Shades the driver of a mini excavator from sun and rain. It needs no roll-over strength. 500 a year.

It lies on two steel tubes of 32 mm diameter, 554 mm apart between centres, to which it can be fixed along their length. Seen from the side, each tube:
- runs level for 706 mm, its top 2,142 mm above ground;
- bends down by 90° at the rear, on a centre-line radius of 100 mm;
- bends down by 73° at the front, on a centre-line radius of 64 mm.

Further requirements:
- The machine may be 2,150 mm high and 900 mm wide.
- The sheet must not drum or flap on rough ground, and water must not run onto the driver's lap.
- Low mass, as it sits at the machine's highest point.

A flat sheet over a 554 mm span can drum, so this one follows the tubes round both bends. Whether its flat middle still drums must be tried. The curved ends stiffen it across the machine, and give a longer seam to weld to the tubes.

It is one piece of DC01, 2 mm thick, laser-cut and bent only one way. The inner face lies on the tubes, so the top is at 2,144 mm. At the front the sheet runs 40 mm down the slope past the bend, which leads water off ahead of the driver. At the rear it ends 5 mm past the bend.

A width of 686 mm lets it overhang each tube by 50 mm. The finished roof is 914 mm long. Its flat blank is about 1,040 × 686 mm, so it weighs some 11 kg.

The model, in CadQuery:

```python
"""Roof, drawn in side view: x runs to the rear, y up from the ground, z across the machine from its middle."""

from math import atan2, cos, degrees, radians, sin, tan
import cadquery as cq

SKIN_T = 2
POST_D = 32
POST_Y = -170
POST_REAR = 775
ROOF_Z = 2126
ROOF_W = 686
BROW = (-78, ROOF_Z)
BROW_R = 64
NAPE_R = 100


def polar(centre, length, angle):
    return (centre[0] + length * cos(radians(angle)), centre[1] + length * sin(radians(angle)))


def heading(a, b):
    return degrees(atan2(b[1] - a[1], b[0] - a[0]))


BROW_FOOT = (POST_Y, 1825)

lift, slope = POST_D / 2 + SKIN_T, heading(BROW_FOOT, BROW)
brow = (BROW[0] + BROW_R * tan(radians(slope / 2)), ROOF_Z - BROW_R)
nape = (POST_REAR - NAPE_R, ROOF_Z - NAPE_R)

# outer and inner radii of the bent sheet
brow_out, nape_out = BROW_R + lift, NAPE_R + lift
brow_in, nape_in = brow_out - SKIN_T, nape_out - SKIN_T
peak_out = polar(polar(brow, brow_out, slope + 90), -40, slope)
peak_in = polar(polar(brow, brow_in, slope + 90), -40, slope)

result = (
    cq.Workplane("XY")
    .moveTo(nape[0] + nape_out, nape[1] - 5)
    .lineTo(nape[0] + nape_out, nape[1])
    .threePointArc(polar(nape, nape_out, 45), (nape[0], nape[1] + nape_out))
    .lineTo(brow[0], brow[1] + brow_out)
    .threePointArc(polar(brow, brow_out, 90 + slope / 2), polar(brow, brow_out, 90 + slope))
    .lineTo(*peak_out)
    .lineTo(*peak_in)
    .lineTo(*polar(brow, brow_in, 90 + slope))
    .threePointArc(polar(brow, brow_in, 90 + slope / 2), (brow[0], brow[1] + brow_in))
    .lineTo(nape[0], nape[1] + nape_in)
    .threePointArc(polar(nape, nape_in, 45), (nape[0] + nape_in, nape[1]))
    .lineTo(nape[0] + nape_in, nape[1] - 5)
    .close()
    .extrude(ROOF_W / 2, both=True)
)
```
